- Four hydraulic hoses, 21 to 38 mm across, are pinched side by side between two plastic jaws on the side of a robot arm. This part lies on the upper jaw and spreads the bolts' pull over it.
- Datum: the arm's side face, x outward.
- Upper jaw: polypropylene, x = 8 to 198, 20 wide, 28 high. Over the largest hose only about 9 mm of its height is left.
- Two M8 bolts pass down through the jaw at x = 20 and x = 186, into a welded bed. Each pulls up to 1.5 kN.
- The arm swings and shakes under a breaker; concrete dust and water.
- The hoses must be replaceable on site.
- Yearly need: 120.

Bolted alone, the jaw would bow up between its bolts, because it is thinnest over the largest hose. A steel bar 24 × 9.53 is more than a hundred times as stiff as that section of polypropylene.

Taking the 3 kN as spread over the 166 mm between the bolts, the moment is 3,000 × 166 / 8 = 62 Nm. The bar's 363 mm³ then sees 171 MPa, which S355 carries with a factor of two on yield.

It runs from x = 8 to 198 like the jaw, and is 2 mm wider on each side, so that the whole jaw is covered. The two 9 mm holes lie 12 mm from the ends. That makes it symmetrical, and it can't be fitted the wrong way round. Laser-cut, corners of 4 radius, painted.

The part in build123d (millimetres):

```python
"""Clamp bar."""

from build123d import *

T10 = 9.53
CLEAR = {3: 3.2, 5: 5.5, 6: 6.6, 8: 9, 10: 11, 12: 13.5, 16: 17.5, 20: 22, 24: 25}


def rod(d, start, end, mode=Mode.ADD):
    """A round from one point to another: a boss, or a drilled hole."""
    add(Solid.make_cylinder(d / 2, (Vector(end) - Vector(start)).length, Plane(start, z_dir=Vector(end) - Vector(start))), mode=mode)


def block(xs, ys, zs, radius=0, mode=Mode.ADD):
    """A box between two values on each axis, its edges along z rounded."""
    with BuildSketch(Plane((sum(xs) / 2, sum(ys) / 2, zs[0]))) as face:
        RectangleRounded(xs[1] - xs[0], ys[1] - ys[0], radius) if radius else Rectangle(xs[1] - xs[0], ys[1] - ys[0])
    extrude(face.sketch, zs[1] - zs[0], mode=mode)


CLAMP_BOLTS = (20, 186)
CLAMP_END = 198

with BuildPart() as bar:
    block((8, CLAMP_END), (-12, 12), (0, T10), 4)
    for x in CLAMP_BOLTS:
        rod(CLEAR[8], (x, 0, 0), (x, 0, T10), Mode.SUBTRACT)

result = bar.part
```
